Background: a sheet-steel cabinet with batteries, about 65 kg in all, is bolted onto two cross tubes of a farm rover's frame. The painted floor must not fret or drum on the painted tubes.

- Each tube is 40 mm wide with 6 mm corner radii, and 544 mm long between the rails it is welded to.
- Two bolts a tube, 215 mm either side of its middle, each in a steel sleeve 15.7 mm across.
- The sleeves hold the floor 2.5 mm above the tube, whatever the bolts' torque.
- Rain, mud, sunlight at the edges, -10 to 45 °C.
- Two per machine, 50 a year.

A flat rubber strip fills the gap along each tube. EPDM stands weather and cold, and sheet can be cut to shape without a mould.

The sheet is 3 mm thick. The sleeves stop the floor at 2.5 mm, so at the bolts the strip is squeezed by 0.5 mm, however hard someone pulls them. To squeeze solid rubber that far all along would take about 0.5 MPa, or 7 kN a strip, even if it slid freely on the steel, and several times that as it grips and can't spread. The thin floor yields to much less: between the bolts, 430 mm apart, it bows up by most of the 0.5 mm. There the cabinet's weight keeps it on the strip, and if a jolt lifts it, it lands on rubber and not on paint.

It is 28 mm wide, which is exactly the tube's flat between its corner radii, so no edge hangs over a curve and collects grit. The length of 536 mm ends 4 mm short of each rail and clears the welds there.

Two 16 mm holes, 215 mm from the middle, let the sleeves through to bear on steel. The weight itself is slight, about 0.02 MPa over both strips.

CAD program (CadQuery, mm):

```python
"""Cabinet strip."""

import cadquery as cq

BIG_SLEEVE_HOLE = 16
RAIL_Y0 = 272
BOX_BOLT_Y = 215
STRIP_T = 3
STRIP_W = 28
SIDES = (-1, 1)

strip = (
    cq.Workplane("XY")
    .box(STRIP_W, 2 * (RAIL_Y0 - 4), STRIP_T, centered=(True, True, False))
    .edges("|Z")
    .fillet(3)
)
holes = (
    cq.Workplane("XY")
    .pushPoints([(0, s * BOX_BOLT_Y) for s in SIDES])
    .circle(BIG_SLEEVE_HOLE / 2)
    .extrude(STRIP_T)
)

result = strip.cut(holes)
```
